Your part closes a clamp from below round a drone's landing hoop. Build rate: 400 a year, four to an aircraft.

The hoop is a 25.4 mm tube; its axis is the datum. Above it sits a fixed block, 51 mm across the tube and 14 mm along it, with a flat face in the plane of the axis and two holes for M5 socket-head bolts, 20.5 mm to either side. The bolts come up from below, through your part. A rubber liner, 2 mm thick and 14 mm wide, goes between tube and clamp, and is to be squeezed by 0.3 mm.

At the rear hoop an engine plate lies at the same height as the clamp's lowest part. It has a notch there, 64 mm wide across the tube.

If the far side's foot lands first, the hoop levers down on this cap with 1,920 N. Mud, salt and stones reach it.

The cap works as a short bridge between two bolts. With 1,920 N spread over the bore, the moment at the middle is 960 N × 13.3 mm = 12.8 N m. A crown 5 mm thick and 14 mm wide has 58 mm³, so it sees 219 MPa even if counted as a flat beam. 6061-T6, at 276 MPa, holds that.

It is milled from bar and anodised. The 28.8 mm half bore leaves 1.7 mm for each side's liner. Flat faces beside it shut on the upper block, which fixes the rubber's squeeze.

The outline follows the bore at constant thickness, then runs straight down to 8 mm at the ends, which saves weight where the bending is small. Round spot faces, 9 mm across, cut into that slope and give the bolt heads a level seat. At 51 mm across, the cap clears the engine plate's notch by 6.5 mm on each side.

CAD program (build123d, mm):

```python
"""Saddle cap, drawn upside down: the hoop's axis is y, the faces that shut on the saddle (the fixed block) lie on z = 0, and the crown, which hangs below the hoop on the aircraft, points to +z."""

import math
from build123d import *

Z = Vector(0, 0, 1)
CLEARANCE = {2.5: 2.9, 3: 3.4, 4: 4.5, 5: 5.5, 6: 6.6}
LEG_D = 25.4
SADDLE = (51, 14)
SADDLE_BOLT = 20.5
LINER, LINER_SQUEEZE = 2, 0.3  # the cap shuts on its saddle, and this rubber grips the hoop and lets it flex
SADDLE_BORE, SADDLE_CROWN, SADDLE_EAR, SADDLE_SPOT = LEG_D + 2 * (LINER - LINER_SQUEEZE), 5, 8, 9  # the cap's thickness over the bore and under the bolts, and their spot faces


def rod(start, way, d, length, mode=Mode.ADD):
    add(Solid.make_cylinder(d / 2, length, Plane(start, z_dir=way)), mode=mode)


def bore(start, way, d, depth):
    rod(start, way, d, depth, Mode.SUBTRACT)


half, crown = SADDLE[0] / 2, SADDLE_BORE / 2 + SADDLE_CROWN
turn = math.atan2(SADDLE_EAR, half) + math.acos(crown / math.hypot(half, SADDLE_EAR))
x, z = crown * math.cos(turn), crown * math.sin(turn)
with BuildPart() as cap:
    with BuildSketch(Plane.XZ):
        with BuildLine():
            ThreePointArc((x, z), (0, crown), (-x, z))
            Polyline((-x, z), (-half, SADDLE_EAR), (-half, 0), (half, 0), (half, SADDLE_EAR), (x, z))
        make_face()
        Circle(SADDLE_BORE / 2, mode=Mode.SUBTRACT)
    extrude(amount=SADDLE[1] / 2, both=True)
    for side in (1, -1):
        bore((side * SADDLE_BOLT, 0, 0), Z, CLEARANCE[5], SADDLE_EAR)
        bore((side * SADDLE_BOLT, 0, SADDLE_EAR), Z, SADDLE_SPOT, crown)

result = cap.part
```
